To sink level and right itself, a pool robot needs lift high up in each track unit: about 4 N a side, down to 4 m depth. The free space lies between two wheels of 94.5 mm radius, 264 mm apart. Take the point midway between their axles as datum. A rail runs 84 above it, and cover clips come down from the rail, 64 or more to either side. The frame's wall and the screw heads on it reach 168.6 mm from the robot's middle plane, and the cover's inside begins at 209. A blade on the frame, 50 tall and centred on the datum, stands out from the wall to 192 and tapers from 3.4 to 2.8 thick. The float must stay on it without glue or screws and come off by hand. The robot builds call for 12,000 a year.

Closed-cell foam keeps its lift even when scratched, which a hollow moulding would not. It is moulded to shape in one piece, parted at its outer face.

The outline follows the waist between the wheels: 66 mm wide at axle height and 124 mm under the rail, with 3.5 mm to each wheel at the narrowest point. It reaches 83.5 above the axles but only 54 below, which puts its centre about 20 mm above the axle line, where lift helps the robot stay upright. At 38 mm thick it displaces about 0.43 L, so it gives about 4 N near the surface. At 4 m the water adds 0.4 bar, under which a very soft foam could shrink by over a quarter and give only about 3 N. The foam must therefore be a grade that loses no more than 5% of its volume at 0.4 bar.

The slot for the blade is 2.5 mm wide at its mouth and narrows inward. The foam is squeezed by about 0.4 mm on each side, and that grip is the whole fastening. The inner face clears the screw heads by 0.4 mm, and the outer face stays 2 mm inside the cover.

The model, in CadQuery:

```python
"""Track float. Fills the upper part of the waist between two wheels, pushed onto a blade of the frame; z = 0 is its outer face."""

from math import radians, tan
import cadquery as cq

DRAFT = 0.6
MODULE_WALL = 3.5  # frames and side covers
WEB_X = 161.8
RAIL = (84, 87.5)
HOOK_X = 192
FLOAT_X = 207
DEPTH = 38


def whole(half):
    """Both sides of an outline that is given for +x."""
    return [*half, *[(-x, y) for x, y in half[::-1]]]


def inset(points, distance):
    """The corners of a clockwise outline, moved inward with sharp corners."""
    flat = [cq.Vector(*p) for p in points]
    corners = []
    for before, p, after in zip(flat[-1:] + flat[:-1], flat, flat[1:] + flat[:1]):
        a, b = (p - before).normalized(), (after - p).normalized()
        tip = p + cq.Vector(a.y + b.y, -a.x - b.x) * (distance / (1 + a.dot(b)))
        corners.append((tip.x, tip.y))
    return corners


outline = whole([(62, RAIL[0] - 0.5), (62, 74), (53, 64), (33, 18), (33, -18), (48, -54)])

foam = (
    cq.Workplane("XY")
    .polyline(outline)
    .close()
    .workplane(offset=-DEPTH)
    .polyline(inset(outline, DEPTH * tan(radians(DRAFT))))
    .close()
    .loft(ruled=True)
)

# slot for the blade, open at the inner face
slot_start = WEB_X + MODULE_WALL - FLOAT_X
slot_end = HOOK_X + 1 - FLOAT_X
slot = (
    cq.Workplane("XY", origin=(0, 0, slot_start))
    .rect(2.6, 50)
    .extrude(slot_end - slot_start, taper=DRAFT)
)

result = foam.cut(slot)
```
